- Lower guide of a telescopic post that sets the height of a walker's forearm supports.
- Datum: foot of the inner tube, z up.
- Outer tube: 50 x 40 x 2 mm steel box; the shoe slides in its bore.
- Inner tube: 40 x 30 x 3 mm steel box; the shoe stays on its foot. A 3.4 mm hole in one 40 mm face, at z = 9, may be used.
- Either tube may have a weld seam inside, in the middle of any face, under 1 mm high.
- At full height an M6 screw crosses the inner tube at z = 25.
- Load: 1.1 kN fore and aft, on the faces 36 mm across.
- Motion: 100 mm by hand, unloaded, a few times a day, without grease.
- Two a year.

Box tube varies from length to length, and with two a year each shoe can be printed to the bore as measured. Sintered PA12 also slides on steel without grease.

The lower block is 45.6 x 35.6 mm and 15 mm high, with 0.2 mm of play a side. Above it a plug of 33.8 x 23.8 mm fits the inner tube with 0.1 mm a side. The plug is 18 mm long and so stays 4 mm below the M6 screw at full height. One M3 x 10 set screw through the tube's hole holds it. It forms its own thread in a 2.5 mm pilot and is driven until it lies 0.5 mm under the tube's face, so that 2.5 mm of it stays in the 3 mm wall and 6.4 mm in the plug. A tapping screw with a pan head could catch on the outer tube's seam: the head stands 2.4 mm high in the 3 mm between the tubes, which leaves at most 0.6 mm for a seam of up to 1 mm.

Every face has a relief 8 mm wide and 1 mm deep, so a seam on any side passes the shoe itself. That leaves about 22 x 14 mm of bearing face fore and aft: 1,100 N gives about 3.5 MPa, which nylon stands easily.

Both ends have 0.8 mm chamfers to lead them in. A slot of 22 x 8 mm runs right through.

CAD program (CadQuery, mm):

```python
"""Slider shoe. The lower glide, plugged into the slider's foot."""

import cadquery as cq

POST_DEEP = 50
POST_WIDE = 40
POST_WALL = 2
SLIDER_DEEP = 40
SLIDER_WIDE = 30
SLIDER_WALL = 3
GLIDE_PLAY, GLIDE_SEAT, SEAM_RELIEF = 0.2, 0.1, (8, 1)  # a side, where a glide slides and where it sits; room for a tube's seam
SHOE_H = 15
SHOE_PLUG = 18
SHOE_SCREW_UP = 9
SET_SCREW_PILOT = 2.5  # M3 x 10, driven 0.5 under the slider's face, clear of a seam in the post
SHOE_SCREW = cq.Workplane("XZ", origin=(0, -SLIDER_WIDE / 2, SHOE_SCREW_UP))


def bore_section(deep, wide, wall, play):
    """What fits in a box tube, with a relief for the weld seam in the middle of each face. It is printed to the bore as measured."""
    x, y = deep - 2 * (wall + play), wide - 2 * (wall + play)
    return (
        cq.Sketch()
        .rect(x, y)
        .vertices()
        .fillet(wall + 0.5)
        .reset()
        .push([(-x / 2, 0), (x / 2, 0)])
        .rect(2 * SEAM_RELIEF[1], SEAM_RELIEF[0], mode="s")
        .reset()
        .push([(0, -y / 2), (0, y / 2)])
        .rect(SEAM_RELIEF[0], 2 * SEAM_RELIEF[1], mode="s")
        .reset()
    )


glide = cq.Workplane("XY").placeSketch(bore_section(POST_DEEP, POST_WIDE, POST_WALL, GLIDE_PLAY)).extrude(-SHOE_H)
plug = cq.Workplane("XY").placeSketch(bore_section(SLIDER_DEEP, SLIDER_WIDE, SLIDER_WALL, GLIDE_SEAT)).extrude(SHOE_PLUG)

shoe = (
    glide.union(plug)
    .faces("<Z or >Z")
    .edges()
    .chamfer(0.8)
    .cut(cq.Workplane("XY").slot2D(22, 8).extrude(SHOE_PLUG, both=True))
    .cut(SHOE_SCREW.circle(SET_SCREW_PILOT / 2).extrude(-SLIDER_WIDE / 2))
)

result = shoe
```
